- Carries the air valves and a signal box on top of a robot's elbow. The elbow drive is close to its rating, so weight matters.
- Support: four cast posts, 32 mm across, each with an M10 thread in its top. With the first as datum they stand at (0, 0), (233, 0), (0, 80) and (233, 80) mm, x along the forearm.
- On top: a valve block, 168 x 92 mm, at (137, 45), and two air manifolds, 28 x 90 mm, at (29, 45) and (275, 45). Each has two M6 threads, 30 mm either side of its middle in y.
- Hanging below, beside the turning forearm: a box whose top covers x 321 to 433 and y -149 to -87, with M6 threads at (347, -112) and (407, -112).
- Two cable bundles are tied down: one below at (390, 85), running in y, and one above at (427, 45), running in x.
- A fitter may lean on the free end with 500 N.
- Hose water; 1,500 a year.

Everything bolts to one level, so a flat plate is enough. I cut it from 8 mm aluminium 6061-T6 on the laser. It weighs about 2 kg, where steel of that thickness would weigh nearly 6.

The outline is an L. A strip 160 mm wide covers the posts, valves and manifolds. Past the posts it widens to 276 mm, to reach over the hanging box. The corner that carries nothing is left out.

The free end stands 216 mm beyond the last posts. A fitter's 500 N there gives 108 N m. At the posts, less two 11 mm screw holes, the strip is 138 mm wide, so the stress is 6 x 108,000 / (138 x 8²) = 73 MPa, well within this alloy.

The bundles are tied through pairs of 9 x 6 mm slots, 24 mm apart, set across each bundle's run. The outer edges are chamfered 0.5 mm for hands and hoses. The alloy resists hose water without a coating.

The part in CadQuery (millimetres):

```python
"""Valve plate. Its underside is z = 0, and the first post, the brief's datum, stands at (35, -25)."""

import cadquery as cq

CLEARANCE = {3: 3.4, 4: 4.5, 5: 5.5, 6: 6.6, 8: 9, 10: 11, 12: 13.5, 16: 17.5, 20: 22}
EDGE_BREAK = 0.5


def grid(us, vs):
    return [(u, v) for u in us for v in vs]


TIE_SLOT, TIE_SPAN = (9, 4), 24
VALVE_PLATE = 8
VALVE_PLATE_SCREWS = grid((35, 268), (-25, 55))
VALVE_PLATE_OUTLINE = ((10, -60, 10), (345, -60, 20), (345, -176, 10), (484, -176, 10), (484, 100, 10), (10, 100, 10))
VALVES_AND_MANIFOLDS = grid((64, 172, 310), (20 - 30, 20 + 30))
SIGNAL_BOX = grid((412 - 30, 412 + 30), (-112 - 25,))

plate = cq.Workplane("XY").polyline([(u, v) for u, v, r in VALVE_PLATE_OUTLINE]).close().extrude(VALVE_PLATE)
for u, v, r in VALVE_PLATE_OUTLINE:
    plate = plate.edges(cq.selectors.NearestToPointSelector((u, v, VALVE_PLATE / 2))).fillet(r)

# Too large to tumble: both edges of its outline are chamfered.
plate = plate.faces("|Z").edges().chamfer(EDGE_BREAK)

plate = (
    plate.faces(">Z").workplane(origin=(0, 0, 0))
    .pushPoints(VALVE_PLATE_SCREWS).hole(CLEARANCE[10])
    .faces(">Z").workplane(origin=(0, 0, 0))
    .pushPoints(VALVES_AND_MANIFOLDS + SIGNAL_BOX).hole(CLEARANCE[6])
)

# A slot on either side of each place where a bundle is tied on.
slots = (
    cq.Workplane("XY")
    .pushPoints([(0, -TIE_SPAN / 2), (0, TIE_SPAN / 2)])
    .rect(TIE_SLOT[0], max(TIE_SLOT[1], 0.75 * VALVE_PLATE))
    .extrude(VALVE_PLATE)
    .edges("|Z").fillet(1)
)

result = (
    plate
    .cut(slots.rotate((0, 0, 0), (0, 0, 1), 90).translate((425, 60, 0)))
    .cut(slots.translate((462, 20, 0)))
)
```
